Six free-running wheels carry a 150 kg tracked mower on its two rubber tracks. One design serves as idler and road roller.

Datum: the wheel's centre.
- The track's inner surface runs 65 mm from the axis. Its drive pockets take up the middle 22 mm, so only the rubber beside them can carry load.
- Guide horns on the track stand 45 mm apart.
- Two sealed 6204 bearings (20 × 47 × 14 mm) sit side by side, one on each side of the middle plane. An internal circlip to DIN 472 for 47 mm holds them.
- The opening in the beam above is 50 mm wide.
- Worst load: about 2,850 N, on a rear idler. It is one side's whole share on a cross slope, 1,470 N, on one wheel, together with the track's pull at the motor's peak of 95 N m: 1,044 N (95 N m / 91 mm) in both runs, between which the track turns through 125° there.
- About 140 rpm, in mud and grit.
- 3,000 a year.

At 3,000 a year a sand-casting pattern pays, and cast iron stands up to grit. The rim is 42 mm wide: 1.5 mm of play to each horn, and 10 mm of tread on each side of the pockets.

The section is a 10 mm web in the middle plane between a rim 7.5 to 9 mm thick and a 64 mm hub. Hub and rim taper away from the web on both sides, and the tread falls by 0.5 mm to its edges, so both mould halves draw. Fillets of 4 mm join the web.

Both bearings go in from one side. The 46.98 mm seat ends at a shoulder with a 41 mm bore, and the circlip groove lies just beyond the second bearing. Face, seat and groove are therefore turned in one chucking and run true to each other. At the groove the hub is still over 7 mm thick.

CAD program (FreeCAD, mm):

```python
"""Track wheel."""

import FreeCAD as App
import Part
from FreeCAD import Vector

LEAD_IN = 0.8
WHEEL_R, RIM_W, RIM_T, WHEEL_HUB_D, WHEEL_HUB_W, WEB_T = 65, 42, 8, 64, 42, 10
BEARING_D = 47
BEARING_W = 14
BEARING_SEAT = BEARING_D - 0.02  # N7
SHOULDER_D, CIRCLIP_GROOVE, CIRCLIP_W = 41, 49.5, 2.15  # the groove's diameter is DIN 472's; its width is 0.3 over the standard 1.85


def wheel_blank():
    """The wheel as cast, with its hub solid."""
    hub, rim, web, inner = WHEEL_HUB_W / 2, RIM_W / 2, WEB_T / 2, WHEEL_R - RIM_T
    half = [(WHEEL_HUB_D / 2, hub), (WHEEL_HUB_D / 2 + 1, web), (inner - 1, web), (inner, rim), (WHEEL_R - 0.5, rim)]
    points = [(0, -hub), *[(r, -z) for r, z in half], (WHEEL_R, 0), *half[::-1], (0, hub), (0, -hub)]
    section = Part.Face(Part.makePolygon([Vector(r, 0, z) for r, z in points]))
    blank = section.revolve(Vector(0, 0, 0), Vector(0, 0, 1), 360)
    corners = [
        e for e in blank.Edges
        if isinstance(e.Curve, Part.Circle) and abs(abs(e.CenterOfMass.z) - web) < 0.01
    ]
    return blank.makeFillet(4, corners)


wheel = wheel_blank()
wheel = wheel.cut(Part.makeCylinder(SHOULDER_D / 2, WHEEL_HUB_W + 2, Vector(0, 0, -WHEEL_HUB_W / 2 - 1)))
wheel = wheel.cut(Part.makeCylinder(BEARING_SEAT / 2, WHEEL_HUB_W, Vector(0, 0, -BEARING_W)))
mouth = [
    e for e in wheel.Edges
    if isinstance(e.Curve, Part.Circle)
    and abs(e.CenterOfMass.z - WHEEL_HUB_W / 2) < 0.01
    and abs(e.Curve.Radius - BEARING_SEAT / 2) < 0.01
]
wheel = wheel.makeChamfer(LEAD_IN, mouth)
wheel = wheel.cut(Part.makeCylinder(CIRCLIP_GROOVE / 2, CIRCLIP_W, Vector(0, 0, BEARING_W)))

result = wheel
Part.show(result)
```
